Please design the fixed axle for a driven wheel that is held from one side. Datum: the tyre's middle plane, z outward.

A bed grips a 16 mm round from z = -83 to -44. Its clamp plate lies flat, 6.5 mm from the axis, and stops rotation. Bearings: bore 17, z = -36 to -24; bore 15, z = 16 to 27, with a 0.5 mm shim inboard of it. Both must slide on by hand. The motor's stator has a 20 mm bore at z = -15 to -5 and a 6 x 6 x 14 key, and is pressed on. A brake leaves 32 mm diameter from z = -5 to 14.

A 6 mm cable enters at the inboard end. Its cores leave between z = -24 and -15 through a soft sleeve of 7.2 mm outside diameter.

Loads: 1,170 N radial at z = 0, 590 N sideways at the tread, radius 101, and 30 N m of torque. 200 a year.

The bed ends 44 mm from the load, so the stub sees 1,170 x 44 plus 590 x 101 = 111 N m. With an 8 mm bore for the cable and the flat cut away, about 330 mm³ of section modulus is left, which gives 335 MPa. Mild steel would yield, so I use 42CrMo4.

It is turned from both ends. A 22 mm collar between z = -24 and -15 is the shoulder for the inboard bearing on one side and for the stator on the other. The cores' 7 mm window goes through that collar, where the section is thickest, and squeezes the sleeve. The bore stops within the window's width, so the outboard end stays solid.

Bearing seats are ground 0.012 mm under size on diameter, for a hand-sliding fit. The 15 mm seat starts at z = 15.5 to leave room for the shim. Flat, keyway and window all face the same way, so one milling set-up cuts them.

CAD program (CadQuery, mm):

```python
"""Axle."""

import cadquery as cq

LEAD_IN = 0.5
INNER_LIP = 1.5
WEB_Z = (-15, -5)
B6203 = (17, 40, 12, 24.4)
B6202 = (15, 35, 11, 21.4)
INNER_BEARING_Z, OUTER_BEARING_Z, SHIM = -36, 16, (15, 21, 0.5)  # DIN 988, on the axle's shoulder; its thickness is chosen to take up the wheel's end play
AXLE_SLIP = 0.006
STUB_D, STUB_Z, STUB_FLAT, AXLE_BORE, AXLE_COLLAR, AXLE_SEAT, AXLE_WINDOW = 16, (-84, -43), 6.5, 8, 22, 20, 7
AXLE_KEY = (6, 14, 3.5, 2.8)  # DIN 6885: width, length, depth in the shaft, depth in the hub


def seat_ends(seat):
    r, z0, z1 = seat
    return [(r, z0), (r, z1)]


def shaft_keyway(d, key, z):
    return (
        cq.Workplane("YZ", origin=(d / 2 - key[2], 0, z))
        .slot2D(key[1], key[0], 90)
        .extrude(key[0])
    )


INNER_BOSS_Z = (INNER_BEARING_Z - INNER_LIP, INNER_BEARING_Z + B6203[2])
AXLE_END_Z, AXLE_WINDOW_Z, AXLE_KEY_Z = OUTER_BEARING_Z + B6202[2] - 0.5, (INNER_BOSS_Z[1] + WEB_Z[0]) / 2, WEB_Z[0] + 1 + AXLE_KEY[1] / 2
SHIM_Z = OUTER_BEARING_Z - SHIM[2]
AXLE_SEATS = [(B6203[0] / 2 - AXLE_SLIP, INNER_BOSS_Z[1], STUB_Z[1] + 2), (AXLE_SEAT / 2 + 0.02, WEB_Z[0], 2), (B6202[0] / 2 - AXLE_SLIP, SHIM_Z, AXLE_END_Z - LEAD_IN)]  # radius, shoulder, open end
AXLE_INBOARD = [(STUB_D / 2 - 1, STUB_Z[0]), (STUB_D / 2 - 0.015, STUB_Z[0] + 1), (STUB_D / 2 - 0.015, STUB_Z[1]), *seat_ends(AXLE_SEATS[0])[::-1], (AXLE_COLLAR / 2, INNER_BOSS_Z[1])]
AXLE_OUTBOARD = [(B6202[0] / 2 - LEAD_IN, AXLE_END_Z), *seat_ends(AXLE_SEATS[2])[::-1], (AXLE_SEAT / 2 - LEAD_IN, SHIM_Z), (AXLE_SEAT / 2 - LEAD_IN, 4),
                 *seat_ends(AXLE_SEATS[1])[::-1], (AXLE_COLLAR / 2, WEB_Z[0])]
AXLE_BORE_Z = AXLE_WINDOW_Z + 1.5

axle = (
    cq.Workplane("XZ")
    .polyline([(AXLE_BORE / 2, STUB_Z[0]), *AXLE_INBOARD, *AXLE_OUTBOARD[::-1], (0, AXLE_END_Z), (0, AXLE_BORE_Z + 1.4), (AXLE_BORE / 2, AXLE_BORE_Z)])
    .close()
    .revolve(360, (0, 0), (0, 1))
)

flat = (
    cq.Workplane("XY", origin=(STUB_FLAT, 0, STUB_Z[0]))
    .box(STUB_D - STUB_FLAT, 2 * STUB_D, STUB_Z[1] - 1 - STUB_Z[0], centered=(False, True, False))
)
window = (
    cq.Workplane("YZ", origin=(0, 0, AXLE_WINDOW_Z))
    .circle(AXLE_WINDOW / 2)
    .extrude(AXLE_COLLAR)  # the leads come out here
)

result = axle.cut(flat).cut(shaft_keyway(AXLE_SEAT, AXLE_KEY, AXLE_KEY_Z)).cut(window)
```
